- Sits on the index finger's first phalanx and guides a steel push tape that bends the finger.
- Datum: the middle joint; x toward the wrist, z from the finger's axis. The knuckle is at x 50, the drive's face at x 49.5.
- Finger 19 mm thick, with a 1 mm foam liner 30 mm long.
- Tape 6 × 1.5 mm, at z 12.6 over the middle joint and 16 over the knuckle.
- Two steel leaves, 6 × 0.1 mm, slide in, each on a 1.5 × 4 mm pin. The front one runs 2.4 mm above the tape, on a pin at x 3, and reaches back to x 28.3. The rear one runs 3.8 mm above it, on a pin at x 37, and reaches forward to x 8.9.
- The next saddle meets this one at x 0 when the finger is straight.
- A band 9 mm wide with 3.3 mm holes crosses at x 20; a helper must free its tail by hand.
- Tape force up to 38 N. 40 a year.

Three long, flat passages lie inside a narrow bar, which suits PA12 powder printing; only the two pin holes are drilled.

The leaves overlap between x 8.9 and 28.3, so each has its own passage, 0.6 mm high, with 0.8 mm of wall between them. The tape's passage is 6.5 × 2 mm and climbs at 4°, to meet both heights. The bar is 9.6 mm wide, which leaves 1.55 mm beside the passages.

A gap across the back from x 10 to 13 helps the powder out. The front leaf's passage ends blind at x 29.3, which is 16.3 mm past the gap and only 1 mm past the leaf's tail. It must be raked with a thin steel strip and blown clean, until the leaf goes in to x 28.3. Ramps 1.5 mm long lead the leaves' tails over the gap.

The rail is 46 mm long and stops 3.5 mm short of the drive, so little tape is left unguided while the finger is straight. At the knuckle's full bend of 80° about 26 mm of tape is free, and the rear leaf backs it. The rail's underside is hollowed to a 10.5 mm radius for finger and liner. Behind x 32 it rises, to stand 2.5 mm off the skin at the rear.

The band's fixed end buttons on a stud on a level seat at x 20. Its tail is laid over a hook on the side, from which it pulls free.

The model, in CadQuery:

```python
"""Index first saddle."""

import math
import cadquery as cq

RANGES = (80, 90, 40)
TAPE_HEIGHTS = (16, 12.6, 11.4)
LEAF_END = 2.5
LEAF_LIFTS = (3.8, 2.4, 2.4)
LEAF_SHORTCUTS = (6, 3, 0)  # a taut leaf sinks onto the tape, which gives its joint these degrees more than its slot does
CHANNEL_HALF, TAPE_GAP, LEAF_GAP, ROOF = 3.25, 2, 0.6, 5.3  # the passages for tape and leaves, and the saddle's back, from the tape
SADDLE_HALF, SADDLE_DEEP, SHOULDER_R, BUTT, RAIL_SLOPE = 4.8, 9, 1.5, 0.1, 4  # the saddles' ends butt when the finger is straight
LEAF_PIN = (1.5, 4)
LEAF_PIN_HOLE = 1.45
PIN_IN, RAIL_PIN_X = 3, 37  # from a saddle's end, and a rail's rear pin from its front
RAIL_LIFT, WINDOW_X = 2.5, (10, 13)  # the rail's rear stands off the skin; a gap across its back shows the leaves, and lets the powder out
WINDOW_RAMP = (1.5, 0.3)  # length and rise of the lead-ins by which the leaves' tails cross that gap
BAND_X, BAND_SEAT, HOOK_DROP = 20, 19.8, 4.6
RADIUS, LINER, WIDTH = 9.5, 30, 9
RAIL = 46
BAND_T = 1.5
STUD_D, STUD_HOLE, STUD_HEAD = 2.5, 3.3, 4
STUD_HEAD_T, STUD_TOE = 1.1, 1.2  # the toe reaches over the band on the side that pulls
LINER_T = 1

LEAF_TRAVELS = [round((height + lift) * math.radians(angle - cut), 1) for height, lift, angle, cut in zip(TAPE_HEIGHTS, LEAF_LIFTS, RANGES, LEAF_SHORTCUTS)]


def on_track(shape):
    """Lay a shape, drawn with the tape along x, onto the rail's sloped track."""
    return shape.rotate((0, 0, 0), (0, 1, 0), -RAIL_SLOPE).translate((0, 0, TAPE_HEIGHTS[1]))


def block(x, y, z):
    return cq.Workplane("XY").box(x[1] - x[0], y[1] - y[0], z[1] - z[0], centered=False).translate((x[0], y[0], z[0]))


def stud(plane, head=STUD_HEAD, toe=STUD_TOE):
    """A stud on which a band is buttoned, with a chamfered root. The toe of its head points along the plane's x."""
    neck = BAND_T + 0.1
    root = cq.Workplane(plane).circle(STUD_HOLE / 2).extrude((STUD_HOLE - STUD_D) / 2, taper=45)
    top = cq.Workplane(plane).workplane(offset=neck).center(toe / 2, 0)
    top = top.slot2D(toe + head, head) if toe else top.circle(head / 2)
    return cq.Workplane(plane).circle(STUD_D / 2).extrude(neck).union(root).union(top.extrude(STUD_HEAD_T, taper=30))


def passage(x, lift, gap):
    """Along a track, at this height over the tape."""
    return on_track(block(x, (-CHANNEL_HALF, CHANNEL_HALF), (lift - gap / 2, lift + gap / 2)))


def funnel(x, inward, lift, drop=0.0):
    """The lead-in of a leaf's passage at the rail's window: its roof rises, and its floor drops by this much."""
    (length, rise), floor, roof = WINDOW_RAMP, lift - LEAF_GAP / 2, lift + LEAF_GAP / 2
    ramp = (
        cq.Workplane("XZ")
        .polyline([(x, floor - drop), (x + inward * length, floor), (x + inward * length, roof), (x, roof + rise)])
        .close()
        .extrude(CHANNEL_HALF, both=True)
    )
    return on_track(ramp)


rear = RAIL
seat_end, under, top = LINER + 2, RADIUS, TAPE_HEIGHTS[1] + ROOF + rear * math.tan(math.radians(RAIL_SLOPE))
rear_under = RADIUS + RAIL_LIFT

# A bar with rounded shoulders along the track, trimmed to its side view
bar = on_track(
    block((-60, 60), (-SADDLE_HALF, SADDLE_HALF), (-SADDLE_DEEP, ROOF))
    .edges("|X and >Z")
    .fillet(SHOULDER_R)
)
profile = (
    cq.Workplane("XZ")
    .polyline([(BUTT, 0), (seat_end, 0), (seat_end, under - 1), (rear, rear_under), (rear, top - 0.2), (rear - 3, top + 1), (BUTT, top + 1)])
    .close()
    .extrude(2 * SADDLE_HALF, both=True)
    .edges(cq.selectors.NearestToPointSelector((rear, 0, rear_under)))
    .fillet(1.5)
)
part = bar.intersect(profile)

# A level seat for the band, with a stud on its back and a hook on the far side, and a hollow for finger and liner
seat = (
    block((BAND_X - WIDTH / 2, BAND_X + WIDTH / 2), (-SADDLE_HALF, SADDLE_HALF), (BAND_SEAT - 3, BAND_SEAT))
    .edges("|X and >Z")
    .fillet(SHOULDER_R)
)
back = cq.Plane(origin=(BAND_X, 0, BAND_SEAT), xDir=(1, 0, 0), normal=(0, 0, 1))
far_side = cq.Plane(origin=(BAND_X, SADDLE_HALF, BAND_SEAT - HOOK_DROP), xDir=(0, 0, 1), normal=(0, 1, 0))
part = (
    part.union(seat)
    .union(stud(back, toe=0))
    .union(stud(far_side, head=STUD_D))  # the hook's head is no wider than its neck, but for the toe
    .cut(cq.Workplane("YZ").circle(RADIUS + LINER_T).extrude(60, both=True))
)

# Passages for tape and leaves, and the window across the back
part = (
    part.cut(passage((-2, rear + 2), 0, TAPE_GAP))
    .cut(passage((-2, rear + 2), LEAF_LIFTS[0], LEAF_GAP))
    .cut(passage((-2, PIN_IN + LEAF_TRAVELS[1] + LEAF_END + 1), LEAF_LIFTS[1], LEAF_GAP))
    .cut(on_track(block(WINDOW_X, (-SADDLE_HALF, SADDLE_HALF), (LEAF_LIFTS[1] - LEAF_GAP / 2, 2 * ROOF))))
    .cut(funnel(WINDOW_X[0], -1, LEAF_LIFTS[0], WINDOW_RAMP[1]))
    .cut(funnel(WINDOW_X[1], 1, LEAF_LIFTS[1]))
)

# Pin holes
pins = (
    cq.Workplane("XY", origin=(0, 0, ROOF))
    .pushPoints([(PIN_IN, 0), (RAIL_PIN_X, 0)])
    .circle(LEAF_PIN_HOLE / 2)
    .extrude(-(LEAF_PIN[1] + 0.5))
)
result = part.cut(on_track(pins))
```
